A brush hood on an outdoor robot is raised and lowered 55 mm by a turning screw. The screw must hold the load with the power off, and the motor's shaft may carry no thrust.

Zero is the top of a fixed support plate; up is positive. The screw passes through a 24.5 mm hole in the plate. A 6001 ball bearing (12 × 28 × 8) stands on the plate from 0 to 8, over that hole, and its outer ring is held down. The motor's face is at 27.3. Its 8 mm shaft, with a 1 mm flat, hangs down to 8.3, and a hand tool can reach it from one side at 17. Above the bearing, a bore of 24.5 mm is free up to 23. From there to 24.7, where the motor's mounting plate begins, the heads of two motor screws leave 19.7 mm free about the axis. The brass nut is M10 × 1.5 and 18 mm long. Its top runs from −69.5 to −14.5, and it must stop dead at the upper end.

Working load is 200 N, peak 400 N; the motor turns at 160 rpm with 0.35 N m. Damp air. 500 a year.

Thrust goes through a head. It is 16 mm across and stands on the bearing's inner ring at 8, so the screw hangs from the plate and the motor only turns it. A circlip groove just below the bearing keeps the screw from rising.

The head is bored 8.02 mm, 16 deep, for the motor's shaft, and an M4 set screw at 17 bears on the flat. The wall there is 4 mm, enough thread for it.

Below the bearing, the 12 mm seat runs down to −14.5. Its end is the nut's upper stop. A relief 8 mm across lets the thread run out before that step; 400 N over its 50 mm² is 8 MPa. The thread ends at −89.7, 2 mm below the nut's lowest place.

The lead angle is 3°, well under the friction angle, so the load can't turn the screw. I turn it from 303 stainless, which cuts a clean thread and stands the damp.

The part in CadQuery (millimetres):

```python
"""Lift screw. It hangs by its head on a ball bearing; the motor's shaft only turns it.

The brief's zero, the top of the support plate, is at z = 240.66 here (BRIDGE_TOP); up is +z.
"""

import cadquery as cq

WALL = 3
SHEET = 2.66
SEAT = 0.01
LIFT_UP = 22
WORM_SHAFT = 8
WORM_BORE = WORM_SHAFT + 0.02
COLUMN_Z1 = 201
BRIDGE_Z1 = 238
LEAD_D = 10
LEAD_Z0 = 151
LEAD_HEAD_D = 16
NUT_PLAY = 0.2
LEAD_SEAT_D = 12
LEAD_BEARING_W = 8
LIFT_MOTOR_FACE = 268
NUT_TOP = COLUMN_Z1 + NUT_PLAY + WALL
BRIDGE_TOP = BRIDGE_Z1 + SHEET
LEAD_STOP_Z, LEAD_HEAD_Z = NUT_TOP + LIFT_UP, BRIDGE_TOP + LEAD_BEARING_W


def groove(r, z0, z1):
    """The ring to cut away for a groove down to that radius."""
    return cq.Workplane("XY", origin=(0, 0, z0)).circle(r + 6).circle(r).extrude(z1 - z0)


LEAD_TOP, LEAD_SOCKET, LEAD_SEAT_R = LIFT_MOTOR_FACE - 3.5, 16, (LEAD_SEAT_D + SEAT) / 2
LEAD_SET_Z, LEAD_RELIEF = LEAD_TOP - 7, (4, LEAD_STOP_Z - 3.15, LEAD_STOP_Z)
LEAD_GROOVE = (5.75, BRIDGE_TOP - 1.1, BRIDGE_TOP)  # for circlip DIN 471 12
LEAD_OUTSIDE = [(LEAD_D / 2 - 1, LEAD_Z0), (LEAD_D / 2, LEAD_Z0 + 1), (LEAD_D / 2, LEAD_STOP_Z), (LEAD_SEAT_R - 0.3, LEAD_STOP_Z), (LEAD_SEAT_R, LEAD_STOP_Z + 0.3), (LEAD_SEAT_R, LEAD_HEAD_Z),
                (LEAD_HEAD_D / 2, LEAD_HEAD_Z), (LEAD_HEAD_D / 2, LEAD_TOP - 0.5), (LEAD_HEAD_D / 2 - 0.5, LEAD_TOP)]

screw = (
    cq.Workplane("XZ")
    .polyline([(0, LEAD_Z0), *LEAD_OUTSIDE, (WORM_BORE / 2, LEAD_TOP), (WORM_BORE / 2, LEAD_TOP - LEAD_SOCKET), (0, LEAD_TOP - LEAD_SOCKET)])
    .close()
    .revolve(360, (0, 0), (0, 1))
    .cut(groove(*LEAD_RELIEF))
    .cut(groove(*LEAD_GROOVE))
    .cut(cq.Workplane("XZ", origin=(0, 0, LEAD_SET_Z)).circle(2).extrude(LEAD_HEAD_D))
)

result = screw
```
